- Rotor shaft of a winch motor on a drone; it links magnets, brake, position sensor and the rod that drives the gearbox.
- Datum: z = 0 at the motor's mounting face, z away from the drum.
- Bearings, 15 mm bore and 7 mm wide: z = -6 to 1 and z = 44 to 51.
- Magnet ring: 51 mm bore, 27 mm long, to sit at z = 9 to 36.
- Brake: 14 mm bore with a keyway for a 5 × 5 × 16 mm key, hub from z = 60 to 78.
- Drive rod: 8 mm hexagon from the drum side. Its tip, turned to 7.4 mm round over the last 3.5 mm, stands at z = 4.5, and it must float a little.
- Sensor: its face is at z = 106 and reads a 6 × 3 mm magnet on the shaft's end from 1 mm away.
- Torque: 4 N m, where the brake slips; speed 2,200 rpm.
- Quantity: 50 a year.

Torque is small: 4 N m on the 14 mm tail is 7 MPa in torsion, and on the key 571 N over 33 mm², 17 MPa. Strength doesn't call for steel, and ordinary steel round the sensor's magnet would draw off its field. I turn the shaft from 7075, which is light and hard enough for a key and a hexagon.

Seats of 15.01 mm press into the bearings against 19 mm shoulders. Between them a 50.95 mm hub carries the magnet ring on a thin glue line, and a 55 mm collar at its front sets the ring's place.

The drum end has a broached hexagon, 8.2 mm across flats and 12 mm deep, so the rod floats by 0.2 mm. An 8.3 mm pilot hole runs 3 mm deeper for the broach's chips, which must be cleared out afterwards, as the rod's tip goes 2.5 mm into it. This pilot is 0.1 mm wider than the hexagon's flats, so the broach cuts only the corners; an 8 mm pilot would be 0.2 mm narrower than the hexagon, and the broach would have to cut all round. The tail is 13.98 mm, with the keyway centred at z = 69. It ends at z = 104 in a pocket 2 mm deep, from which the magnet stands out 1 mm.

CAD program (CadQuery, mm):

```python
"""Winch motor shaft."""

import math
import cadquery as cq


def cos(degrees):
    return math.cos(math.radians(degrees))


BOND = 0.1
LEAD = 0.4  # lead-in chamfer
CAN_L = 46
CAN_PILOT = 2
CAN_FLOOR = 1
WINCH_STATOR_Z = 11
WINCH_ROTOR = (61.8, 51, 27)
SHIELD_T = 8
BRAKE_BORE = 14
BRAKE_KEY = (5, 5, 16, 3)
BRAKE_KEY_Z = 69
BRAKE_Z = CAN_L + SHIELD_T
SPINDLE_ENDS = (-10, 104)
HEX_AF = 8
HEX_PLAY = 0.2
HEX_DEEP = 12
HEX_PILOT = HEX_AF + HEX_PLAY + 0.1  # wider than the flats, so that the broach cuts only the corners


def hexagon(across, z, height):
    return cq.Workplane("XY", origin=(0, 0, z)).polygon(6, across / cos(30)).extrude(height)


def key_place(shaft_d, size, z):
    """The floor of a keyway in a shaft along z."""
    return cq.Plane(origin=(0, shaft_d / 2 - size[3], z), xDir=(0, 0, 1), normal=(0, 1, 0))


def key_seat(shaft_d, size, z):
    return cq.Workplane(key_place(shaft_d, size, z)).slot2D(size[2], size[0]).extrude(size[1])


SHIELD_BEARING = CAN_L - CAN_PILOT
WINCH_ROTOR_Z, MAGNET_POCKET, HEX_PILOT_DEEP = WINCH_STATOR_Z - 2, (6.1, 2), HEX_DEEP + 3
SPINDLE_SEAT, SPINDLE_HUB, SPINDLE_TAIL = 15.01 / 2, (WINCH_ROTOR[1] - BOND / 2) / 2, (BRAKE_BORE - 0.02) / 2
SPINDLE_PROFILE = ((0, SPINDLE_ENDS[0]), (SPINDLE_SEAT - LEAD, SPINDLE_ENDS[0]), (SPINDLE_SEAT, SPINDLE_ENDS[0] + LEAD), (SPINDLE_SEAT, CAN_FLOOR), (9.5, CAN_FLOOR), (9.5, WINCH_ROTOR_Z - 3),
                   (27.5, WINCH_ROTOR_Z - 3), (27.5, WINCH_ROTOR_Z), (SPINDLE_HUB, WINCH_ROTOR_Z), (SPINDLE_HUB, WINCH_ROTOR_Z + WINCH_ROTOR[2] - LEAD), (SPINDLE_HUB - LEAD, WINCH_ROTOR_Z + WINCH_ROTOR[2]),
                   (9.5, WINCH_ROTOR_Z + WINCH_ROTOR[2]), (9.5, SHIELD_BEARING), (SPINDLE_SEAT, SHIELD_BEARING), (SPINDLE_SEAT, BRAKE_Z - 2), (SPINDLE_TAIL, BRAKE_Z - 1),
                   (SPINDLE_TAIL, SPINDLE_ENDS[1] - LEAD), (SPINDLE_TAIL - LEAD, SPINDLE_ENDS[1]), (0, SPINDLE_ENDS[1]))

pilot = cq.Workplane("XY", origin=(0, 0, SPINDLE_ENDS[0])).circle(HEX_PILOT / 2).extrude(HEX_PILOT_DEEP)
magnet = cq.Workplane("XY", origin=(0, 0, SPINDLE_ENDS[1])).circle(MAGNET_POCKET[0] / 2).extrude(-MAGNET_POCKET[1])

shaft = (
    cq.Workplane("XZ")
    .polyline(SPINDLE_PROFILE)
    .close()
    .revolve(360, (0, 0), (0, 1))
    .cut(hexagon(HEX_AF + HEX_PLAY, SPINDLE_ENDS[0], HEX_DEEP))
    .cut(pilot)
    .cut(magnet)
    .cut(key_seat(BRAKE_BORE, BRAKE_KEY, BRAKE_KEY_Z))
)

result = shaft
```
